Inside a survey drone's left wing, one fitting must lead the loads of a hanging rotor boom into the wing's tubes, 60 a year. From the root's leading edge (x outboard, y aft, z up), four M5 bolts in 10 mm metal sleeves stand at x 500 and 550: at y 90, z -12 with 47 mm sleeves, and at y 260, z -7 with 22 mm sleeves, all leaning 1.5° with the wing's incidence. A 28 mm spar passes at y 66, z 9.5. An 80 x 25 x 1 mm box tube, centred at y 140, z 12.5, ends at x 497. Two 17 mm sockets for the boom's plugs stand at x 525, y 120 and 160, their mouths at z -6 and -5, with the same lean. The wing is NACA 4414 with 0.8 mm skins and a 307 mm chord here, crossed by nine 4 x 6 mm stringers and an 8 mm nose strip. A boom seat pushes up with 510 N or pulls with 390 N, and the twist reaches 78 N m.

Four leaning bosses, a spar collar, a box joint and two sockets would take many glued pieces in plywood. Printed in PA12 they are one piece, and 60 a year don't pay for a mould.

Two ribs, 5 mm thick, stand in line with the bolts at x 500 and 550, so the seats load them directly. Cross webs of 3 mm join them at both bolt rows. The bosses are 17 mm in diameter, with 10.2 mm holes for the sleeves, which take the bolts' clamping so that the nylon doesn't creep.

The twist leaves through a hollow spigot, 2.5 mm thick, that reaches 20 mm into the box tube. Its bond carries 78,000 / (2 x 77.8 x 22.8 x 20) = 1.1 MPa. A collar between the ribs holds the spar. Notches let the stringers and nose strip run through, and both ribs have holes for cables.

The model, in build123d:

```python
"""Left hardpoint."""

import math
from collections import namedtuple
from functools import cache
from build123d import *

GLUE = 0.1  # bond line
Panel = namedtuple("Panel", "length root tip sweep thick camber flap_from flap_to spar_y spar_z spar_d pin_y pin_z plug_y plug_z plug")
WING = Panel(1515, 345, 235, 0, 0.14, 0.04, 990, 1490, 66, 9.5, 28, 265, 9.5, 140, 12.5, (60, 12))  # NACA 4414
TAIL = Panel(460, 235, 175, 60, 0.13, 0, 8, 452, 74, 0, 12, 140, 0, 108, 0, (16, 8))  # NACA 0013
ROOT_X, WING_Y, WING_Z, INCIDENCE = 110, -128, 404, 1.5
EDGE, SKIN = 1.3, 0.8
INSIDE = SKIN + GLUE
RIB = 3
END_RIB = 6
HARDPOINT_RIB = 5
STRINGER, STRINGER_LONG = (4, 6), 1103  # they keep the skins from buckling between +3.8 and -1.5 g
STRINGER_SHARES = {1: (0.16, 0.33, 0.46, 0.6, 0.74), -1: (0.16, 0.33, 0.46, 0.67)}  # of the chord, on the upper and the lower skin
TORQUE_BOX, BOX_R, BOX_WALL, BOX_SPIGOT = (80, 25), 4, 1, (20, 2.5)  # it carries the boom's twist to the root
NOSE_STRIP = {WING: (8, 1446), TAIL: (4, 449)}
NOSE_HOLE_Y, HOLE_PITCH, DUCT_Y, RIB_WEB = 30, 36, (120, 160), 6
FLAP = 55
BOOM_X = 635
BOOM_Z = 370
CLAMP_Y = (-38, 132)
CLAMP_PITCH = 50
CLAMP_TOP = 20
PILLAR_D = 10
PILLAR_BOSS = 17
PILLAR_HIGH = (47, 22)
FEED_SOCKET = 17
FEED_Z = (21, 25, 36, 48)
WING_AT = Pos(ROOT_X, WING_Y, WING_Z) * Rot(-INCIDENCE, 0, 0)
CUT, KEEP = Mode.SUBTRACT, Mode.INTERSECT


def slab(x0, x1, y0, y1, z0, z1):
    return Solid.make_box(abs(x1 - x0), abs(y1 - y0), abs(z1 - z0), Plane((min(x0, x1), min(y0, y1), min(z0, z1))))


def peg(d, a, b):
    """A cylinder from point a to point b."""
    return Solid.make_cylinder(d / 2, (Vector(b) - Vector(a)).length, Plane(Vector(a), z_dir=Vector(b) - Vector(a)))


def at(place, *point):
    return (place * Pos(*point)).position


def spline(points, tangents=None):
    return Edge.make_spline([Vector(p) for p in points], tangents, parameters=list(range(len(points))), scale=False)


def lines(*points):
    return [Edge.make_line(a, b) for a, b in zip(points, points[1:])]


def chord(panel, x):
    """Leading edge and chord at x."""
    return panel.sweep * x / panel.length, panel.root + (panel.tip - panel.root) * x / panel.length


def ordinate(panel, s, length, side):
    """Height of the upper (1) or lower (-1) surface at the share s of a chord, by the NACA four-digit rule."""
    half = 5 * panel.thick * (0.2969 * math.sqrt(s) - 0.126 * s - 0.3516 * s ** 2 + 0.2843 * s ** 3 - 0.1036 * s ** 4)
    camber = panel.camber * ((0.8 * s - s * s) / 0.16 if s < 0.4 else (0.2 + 0.8 * s - s * s) / 0.36)
    return (camber + side * half) * length + side * EDGE * s


def surface(panel, x, y, side):
    nose, length = chord(panel, x)
    return ordinate(panel, (y - nose) / length, length, side)


def mean_line(panel, x, y):
    return (surface(panel, x, y, 1) + surface(panel, x, y, -1)) / 2


def foil_side(panel, x, side, wall=0, end=1, shape=None, count=16):
    """One surface at x from the leading edge to the share end of the chord, wall inside the skin."""
    nose, length = shape or chord(panel, x)
    end = min(end, 1 - wall / length)
    points = [(x, nose + wall, 0)]
    for k in range(1, count + 1):
        s = end * (k / count) ** 2
        z = ordinate(panel, s, length, side)
        tilt = math.atan((ordinate(panel, s * 1.001, length, side) - z) / (s * 0.001 * length))
        points.append((x, nose + s * length + side * wall * math.sin(tilt), z - side * wall * math.cos(tilt)))
    return spline(points, [Vector(0, 0, points[1][2]), Vector(points[-1]) - Vector(points[-2])])


def foil(panel, x, wall=0, end=1, shape=None):
    upper, lower = (foil_side(panel, x, side, wall, end, shape) for side in (1, -1))
    return Wire([upper, *lines(upper @ 1, lower @ 1), lower])


@cache
def foil_body(panel, x0, x1, wall=0, end=1):
    return Solid.make_loft([foil(panel, x, wall, end) for x in (x0, x1)], ruled=True)


PILLAR_AT = [Pos(BOOM_X + side * CLAMP_PITCH / 2, y, BOOM_Z + CLAMP_TOP) for y in CLAMP_Y for side in (1, -1)]
HARDPOINT_X = BOOM_X - ROOT_X
BOX_LONG = HARDPOINT_X - (CLAMP_PITCH + HARDPOINT_RIB) / 2 - 0.5
FEED_Y = [round(at(WING_AT, 0, y, -15).Y) for y in DUCT_Y]
FEED_AT = [Pos(BOOM_X, y, BOOM_Z) for y in FEED_Y]


def stringer_seat(share, side):
    """The root end of a stringer: X along it, Z into the skin. Lines of one share of the chord are straight."""
    on_skin = lambda x, s: Vector(x, s * chord(WING, x)[1], ordinate(WING, s, chord(WING, x)[1], side))
    start = END_RIB + 2 * GLUE
    along = on_skin(WING.length, share) - on_skin(0, share)
    out = along.cross(on_skin(start, share + 0.001) - on_skin(start, share - 0.001)).normalized() * side
    return Plane(on_skin(start, share) - out * INSIDE, along, out).location


STRINGER_AT = [stringer_seat(share, side) for side, shares in STRINGER_SHARES.items() for share in shares]


def has_stringers(panel, x):
    return panel is WING and END_RIB < x < END_RIB + STRINGER_LONG


def stringer_notches(x):
    """Where the stringers cross the station x, as a flat pattern: x aft, y up."""
    with BuildSketch() as notches:
        for place in map(Plane, STRINGER_AT):
            p = place.origin + place.x_dir * (x - place.origin.X) / place.x_dir.X
            with Locations(Pos(p.Y, p.Z) * Rot(0, 0, math.degrees(math.atan2(-place.z_dir.Y, place.z_dir.Z)))):
                Rectangle(STRINGER[0] + 3 * GLUE, 2 * STRINGER[1] + GLUE)
    return notches.sketch


def nose_centre(panel, x):
    """The nose strip's axis at x."""
    return Vector(x, chord(panel, x)[0] + SKIN + (NOSE_STRIP[panel][0] + GLUE) / 2, 0)


def nose_notch(panel, x):
    """Where the nose strip crosses the station x, as a flat pattern."""
    with BuildSketch() as notch:
        with Locations((nose_centre(panel, x).Y - 10, 0)):
            SlotCenterToCenter(20, NOSE_STRIP[panel][0] + 0.6)
    return notch.sketch


def box_outline(inset):
    """The torque box's section, inset from its outside, about its own axis."""
    with BuildSketch() as outline:
        RectangleRounded(*(size - 2 * inset for size in TORQUE_BOX), max(BOX_R - inset, 1))
    return outline.sketch


def rib_holes(panel, x):
    """Lightening holes, which are also the cable ways: y, z, diameter."""
    nose, length = chord(panel, x)
    holes = []
    for y in (NOSE_HOLE_Y, *(panel.plug_y + k * HOLE_PITCH for k in range(2 if x < BOX_LONG else -1, 3))) if panel is WING else (panel.plug_y, panel.pin_y):
        web = RIB_WEB + STRINGER[1] / 2 * (has_stringers(panel, x) and y > panel.spar_y)
        d = math.floor(surface(panel, x, y, 1) - surface(panel, x, y, -1)) - 2 * web if y < nose + length - FLAP - 15 else 0
        if d >= 7:
            holes.append((y, mean_line(panel, x, y), d))
    return holes


@cache
def make_left_hardpoint():
    """A double rib that leads the boom's loads into spar and torque box. The bolts clamp on the metal sleeves in its bosses."""
    half, places, feeds = CLAMP_PITCH / 2, *([WING_AT.inverse() * place for place in spots] for spots in (PILLAR_AT, FEED_AT))
    ribs, (reach, wall) = (HARDPOINT_X - half, HARDPOINT_X + half), BOX_SPIGOT
    with BuildPart() as point:
        with BuildSketch(Plane.XY.offset(-30)):
            with Locations(*[(x, 0) for x in ribs]):
                Rectangle(HARDPOINT_RIB, WING.root, align=(Align.CENTER, Align.MIN))
            with Locations(*[(HARDPOINT_X, place.position.Y) for place in places[::2]]):
                Rectangle(CLAMP_PITCH, RIB)
        extrude(amount=80)
        add(peg(WING.spar_d + 3.5, *[(x, WING.spar_y, WING.spar_z) for x in ribs]))
        add(foil_body(WING, HARDPOINT_X - 50, HARDPOINT_X + 50, INSIDE, 0.94), mode=KEEP)
        with BuildSketch(Plane.YZ.offset(ribs[0])):
            add(Pos(WING.plug_y, WING.plug_z) * (box_outline(BOX_WALL + GLUE) - box_outline(BOX_WALL + GLUE + wall)))
        extrude(amount=BOX_LONG - reach - ribs[0])
        for k, place in enumerate(places):
            add(place * peg(PILLAR_BOSS, (0, 0, 0), (0, 0, PILLAR_HIGH[k // 2])))
            add(place * peg(PILLAR_D + 2 * GLUE, (0, 0, -10), (0, 0, 60)), mode=CUT)
        for place in feeds:
            add(place * slab(-half, half, -FEED_SOCKET / 2 - 3, FEED_SOCKET / 2 + 3, FEED_Z[1], FEED_Z[1] + END_RIB))
            add(place * peg(FEED_SOCKET + 2 * GLUE, (0, 0, 0), (0, 0, FEED_Z[3])), mode=CUT)
        with BuildSketch(Plane.YZ.offset(HARDPOINT_X)):
            for y, z, d in [(WING.spar_y, WING.spar_z, WING.spar_d + 2 * GLUE), rib_holes(WING, ribs[1])[0], *((y, WING.plug_z, 12) for y in (*DUCT_Y, WING.plug_y))]:
                with Locations((y, z)):
                    Circle(d / 2)
        extrude(amount=40, both=True, mode=CUT)
        for x in ribs:
            with BuildSketch(Plane.YZ.offset(x)):
                add([stringer_notches(x), nose_notch(WING, x)])
            extrude(amount=HARDPOINT_RIB / 2, both=True, mode=CUT)
    return point.part


result = make_left_hardpoint()
```
